Small wheels carry a tracked robot on its rubber track, and the same wheel should also hold up the track's top run. We use 2,400 a year, so one pattern for both places matters.

Each wheel turns on a 12 mm axle with two sealed bearings, 12 x 32 x 10, and a 2 mm shim between their inner rings. The axle's centre is 36 mm from the track's running face.

On the ground, the wheel runs in the middle of the track, between two rows of lugs that stand 34 mm apart. The plates that hold its axle are 39.8 mm apart. On the top run it is centred 56 mm from the middle. There the lugs end at 42 mm and the track at 75.

Worst load is 1.9 kN, when one wheel meets a stone. Speed is low; grit and puddles are normal.

At 72 mm diameter and 22 mm width this is a plain ring around two bearings. A groove turned 7 mm deep into each face, from 44 to 62 mm diameter, would leave an 8 mm web and save 57 g of the wheel's 193 g. Over a robot's twelve wheels that is 0.7 kg, too little to pay for two more cuts per wheel. It is turned from 6061 bar: rim and first seat in one chucking, then the second seat in soft jaws.

The width follows from the bearings: 10 + 2 + 10 mm. That leaves 6 mm to the lugs on each side on the ground, and 3 mm to them on the top run, so one wheel does serve both places.

The seats are bored 0.012 mm under the bearings' 32 mm, so the outer rings are held by a press fit and need no circlips. Between them a rib, 2 mm wide with a 28 mm bore, gives each outer ring a shoulder and matches the shim between the inner rings.

The rim's edges have 2 mm chamfers, so they don't cut into the lugs' roots when the track wanders. Anodising protects the rim; the seats are masked to keep their size.

The model, in build123d:

```python
"""Road wheel."""

import math
from build123d import *

def polar(length, angle, start=(0, 0)):
    return (start[0] + length * math.cos(math.radians(angle)), start[1] + length * math.sin(math.radians(angle)))


def heading(a, b):
    return math.degrees(math.atan2(b[1] - a[1], b[0] - a[0]))


LEAD_IN = 0.5
BEARINGS = {"6201": (12, 32, 10, 18.4), "6004": (20, 42, 12, 27), "6005": (25, 47, 12, 32)}  # bore, outside, width, inner ring
SEAT = {size: outside - 0.012 for size, (_, outside, _, _) in BEARINGS.items()}  # M7
WHEEL_BEARING_W = BEARINGS["6201"][2]
WHEEL_D = 72
WHEEL_W = 22
WHEEL_SHOULDER = 28
WHEEL_EDGE = 2


def half_section(points):
    """Half the section of a turned piece, from (diameter, z) corners; a third number chamfers a corner."""
    corners, plain = [], [(p[0] / 2, p[1]) for p in points]
    for k, point in enumerate(points):
        neighbours = (plain[k - 1], plain[(k + 1) % len(plain)])
        corners += [polar(point[2], heading(plain[k], n), plain[k]) for n in neighbours] if len(point) > 2 else [plain[k]]
    return Plane.XZ * Face(Wire.make_polygon(corners))


def wheel_section(rim):
    """A wheel with a seat for a 6201 bearing on each side; rim: its corners from the hub's face outward."""
    half = [(WHEEL_SHOULDER, WHEEL_W / 2 - WHEEL_BEARING_W), (SEAT["6201"], WHEEL_W / 2 - WHEEL_BEARING_W), (SEAT["6201"], WHEEL_W / 2, LEAD_IN), *rim]
    return half_section(half + [(p[0], -p[1], *p[2:]) for p in half[::-1]])


with BuildPart() as wheel:
    revolve(wheel_section([(WHEEL_D, WHEEL_W / 2, WHEEL_EDGE)]), Axis.Z)

result = wheel.part
```
